- Carries the upper hinge sleeve of a gate door on the gate's post.
- Datum: the post's flat inner face. The post is 20 mm deep with 2 mm corner radii, which leaves 16 mm of flat.
- The sleeve is a steel tube 20 mm across and 25 mm long. Its upright axis is 13 mm from the datum, on the post's middle.
- The sleeve is fixed to this part first. When the part meets the post, the door's leg is already in the sleeve, so only the front and back are within reach.
- Worst load: someone pushes the open door on past its stop. The door levers on the post's corner 14 mm from the hinge axis, so 30 N at the free edge, 469 mm out, pulls the sleeve with about 1,000 N, mostly away from the post.
- Indoors; 30,000 a year.

A 1,000 N pull would open a thin sleeve held at one spot, so the sleeve needs support along all its 25 mm. This is a flat plate 25 mm high and 3 mm thick, which just fills the space between sleeve and post.

Its body is 13 mm wide. On the post's 16 mm flat that leaves 1.5 mm at each side for a weld down the long edge, within reach from front and back while the door hangs in the sleeve. At mid height two lugs, 5 mm high, widen it to the post's full 20 mm. The welder lines them up with the post's faces, and the sleeve is centred.

S235 strip welds easily and is blanked in one stroke. All corners have a 1.5 mm radius, half the thickness, to suit the blanking tool.

The part in FreeCAD (millimetres):

```python
"""Hinge saddle, drawn lying flat: Y runs up the post, and either face may meet it."""

import FreeCAD as App
import Part
from FreeCAD import Vector

TUBE_D = 20
SLEEVE_L = 25
SADDLE_T, SADDLE_LUG = 3, 5  # it bridges the upper sleeve to the post
SADDLE_W, SADDLE_R = 13, 1.5  # body's width between the lugs, and corner radius; the body carries the sleeve's whole length


def saddle_outline():
    """Corners of the plate; its two lugs line it up with the post's faces."""
    quarter = [(TUBE_D / 2, SADDLE_LUG / 2), (SADDLE_W / 2, SADDLE_LUG / 2), (SADDLE_W / 2, SLEEVE_L / 2)]
    half = quarter + [(-x, y) for x, y in reversed(quarter)]
    return half + [(-x, -y) for x, y in half]


corners = [Vector(x, y, 0) for x, y in saddle_outline()]
outline = Part.makePolygon(corners + corners[:1])
plate = Part.Face(outline).extrude(Vector(0, 0, SADDLE_T))
upright_edges = [e for e in plate.Edges if e.BoundBox.ZLength > SADDLE_T / 2]
saddle = plate.makeFillet(SADDLE_R, upright_edges)

result = saddle
Part.show(result)
```
